When a vise is opened, its screw has to pull the moving jaw outward. This part sits on the screw behind the jaw's front wall and does that.

Take the wall's rear face as datum. The screw's journal is 23.9 mm across. It has a waist 22 mm across and 12 mm long, whose middle is 10 mm behind the wall. The part slides on over the thread and journal. The room in the casting is 52 mm wide, 30 mm high above the axis and 25 mm long. In the last 2 mm before the wall it is 21 mm high and narrows to 35 mm wide. It is open below; a key can only come from there.

The gap to the wall is set at assembly to 0.1 mm and must be adjustable later by 2 mm for wear. The part turns with the screw, against cast iron. Load is the jaw's friction, a few hundred newtons. It must never let the screw pull out of the jaw. Quantity: 2,000 a year.

Adjustment by 2 mm rules out a pinned or pressed ring, so this is a plain ring held by one M8 set screw. It is turned and reamed from C45 bar.

The outside is 38 mm, which leaves 2 mm to the roof next to the wall and 7 mm at each side of the room. The bore is 24 mm. The length of 20 mm puts the tapped hole, at mid-length, over the middle of the waist.

From the outside to the waist is (38 − 22)/2 = 8 mm, so an 8 mm long set screw ends flush and nothing sticks out as the ring turns. In the 12 mm waist the 8 mm screw can shift 2 mm each way. If it ever slips further, it meets the waist's shoulder, so the screw can't leave the jaw.

1.5 mm chamfers on the outer edges leave a 35 mm face, which fits the narrow end of the room and runs against the wall.

The model, in OpenSCAD:

```openscad
// Collar. Z is the screw's axis; the origin is at mid-length, 10.1 mm behind the wall's rear face.

$fn = 96;

JOURNAL_D = 24;
COLLAR_D = 38;
COLLAR_L = 20;
COLLAR_EDGE = 1.5;
SET_THREAD = 8;

module collar() {
    rotate_extrude()
        polygon([
            [JOURNAL_D / 2, -COLLAR_L / 2],
            [COLLAR_D / 2 - COLLAR_EDGE, -COLLAR_L / 2],
            [COLLAR_D / 2, -COLLAR_L / 2 + COLLAR_EDGE],
            [COLLAR_D / 2, COLLAR_L / 2 - COLLAR_EDGE],
            [COLLAR_D / 2 - COLLAR_EDGE, COLLAR_L / 2],
            [JOURNAL_D / 2, COLLAR_L / 2]
        ]);
}

module set_hole() {
    rotate([0, 90, 0])
        cylinder(h = COLLAR_D, d = SET_THREAD);
}

difference() {
    collar();
    set_hole();
}
```
